Eight a year, four per robot hand: the first bone of a finger.

Datum: the knuckle motor's shaft, x along the finger, z along the shaft, zero at mid-motor. The gearbox is 10 thick with an 8 mm nose radius. At z = 5.3 a 2 mm steel cheek sits on its square hub and drives your part through two 2.2 mm tapping screws at x = 14 and 25; their heads are 1.8 high. On the other side a 3 mm pin with a 5.3 x 1.2 head goes into the shaft.

The next bone turns on a 3 mm pin at x = 46, its lug between z = -5 and 0. A steel link, 5.6 wide, runs past the knuckle between z = -5.2 and -6.7. It crosses from y = 3.9 at the root to -3.9 beyond the second joint.

Fingers are 20 apart. The motor peaks at 1 N m and bends the finger 90°.

The bone is a fork round the gearbox: the steel cheek drives one side, and the pin carries a 3 mm printed cheek at the other. Steel takes the square hub because the torque is concentrated there. By the time it reaches the nylon it is spread over two screws 11 mm apart: 1 N m / 11 mm = 91 N each.

The steel cheek lies in a 4 mm deep seat, which hides its 2 mm and the 1.8 mm heads. The pin's head is sunk 1.2 mm. The finger is then 19.2 mm thick and clears its neighbour by 0.8.

The link needs a way through, so a tunnel 1.9 mm high runs between bone and printed cheek, and its side walls tie the two together. With the finger straight the link's edge comes 3.5 mm from the middle on one side, and at 90° on the other. A printed wall can stand 0.2 mm proud, so walls at 3.6 mm, only 0.1 mm from the link, could rub on it and stop the finger short. At their narrowest both walls therefore stand 3.9 mm from the middle, which leaves the link 0.4 mm. The bone starts 1 mm beyond the gearbox's nose.

An enclosed tunnel is awkward to mill but free in powder printing, hence PA12.

CAD program (OpenSCAD, mm):

```openscad
// Proximal. The link passes through it in a tunnel, between walls that tie the second cheek to the bone.

$fn = 96;

DOWEL_D = 3;
PROXIMAL = 46;
CRANK = 5.5;
FINGER_R = 7;
GEARBOX = [8, 18, 10];
FINGER_SCREWS = [14, 25];
FINGER_CHEEK = 3;
LINK_R = 2.8;
PIN_SUNK = 1.2;  // the head of a knuckle's pin lies flush
eps = 0.01;

CHEEK_Z = [GEARBOX[2] / 2 + 0.3, GEARBOX[2] / 2 + 4.3];
LINK_Z = [-GEARBOX[2] / 2 - 1.7, -GEARBOX[2] / 2 - 0.2];
FORK_Z = LINK_Z[0] - 0.2;

low = -GEARBOX[2] / 2;
start = GEARBOX[0] + 1;
reach = PROXIMAL / 2;
throat = LINK_R + 1.1;  // the throat leaves the slanting link 0.4

// The face that a band makes round circles [x, y, r].
module outline(rounds) {
    hull()
        for (c = rounds)
            translate([c[0], c[1]]) circle(c[2]);
}

module oblong(x0, x1, y0, y1, r = 0) {
    if (r > 0)
        outline([[x0 + r, y0 + r, r], [x1 - r, y0 + r, r], [x1 - r, y1 - r, r], [x0 + r, y1 - r, r]]);
    else
        translate([x0, y0]) square([x1 - x0, y1 - y0]);
}

// Extrudes a face from z0 to z1.
module slab(z0, z1) {
    translate([0, 0, z0]) linear_extrude(z1 - z0) children();
}

// A hole that goes down from the origin.
module drilled(d, depth) {
    translate([0, 0, -depth]) cylinder(d = d, h = depth + eps);
}

// The walls of the tunnel, sunk into the bone and the second cheek by eps.
module walls() {
    slab(FORK_Z - eps, low + eps) {
        oblong(start + 2.5, reach, -FINGER_R, -throat);
        polygon([[2 * start, FINGER_R], [2 * start, throat + CRANK / 3], [reach, throat], [reach, FINGER_R]]);
    }
}

difference() {
    union() {
        slab(low, CHEEK_Z[1])
            oblong(start, PROXIMAL - FINGER_R - 2, -FINGER_R, FINGER_R, 2.5);
        slab(0.3, CHEEK_Z[1])
            outline([[20, 0, FINGER_R], [PROXIMAL, 0, FINGER_R]]);
        walls();
        // A cheek that takes a pin from the motor's shaft
        slab(FORK_Z - FINGER_CHEEK, FORK_Z)
            outline([[0, 0, FINGER_R + 0.5], [reach, 0, FINGER_R]]);
    }
    translate([0, 0, FORK_Z]) drilled(DOWEL_D, FINGER_CHEEK + eps);

    // On the other side the seat of the steel cheek
    slab(CHEEK_Z[0], CHEEK_Z[1] + eps)
        oblong(0, FINGER_SCREWS[1] + 4.5, -2 * FINGER_R, 2 * FINGER_R);
    for (x = FINGER_SCREWS)
        translate([x, 0, CHEEK_Z[0]]) drilled(1.7, 6);

    translate([0, 0, FORK_Z - FINGER_CHEEK]) rotate([180, 0, 0]) drilled(5.8, PIN_SUNK);
    translate([PROXIMAL, 0, CHEEK_Z[1]]) drilled(3, CHEEK_Z[1]);
}
```
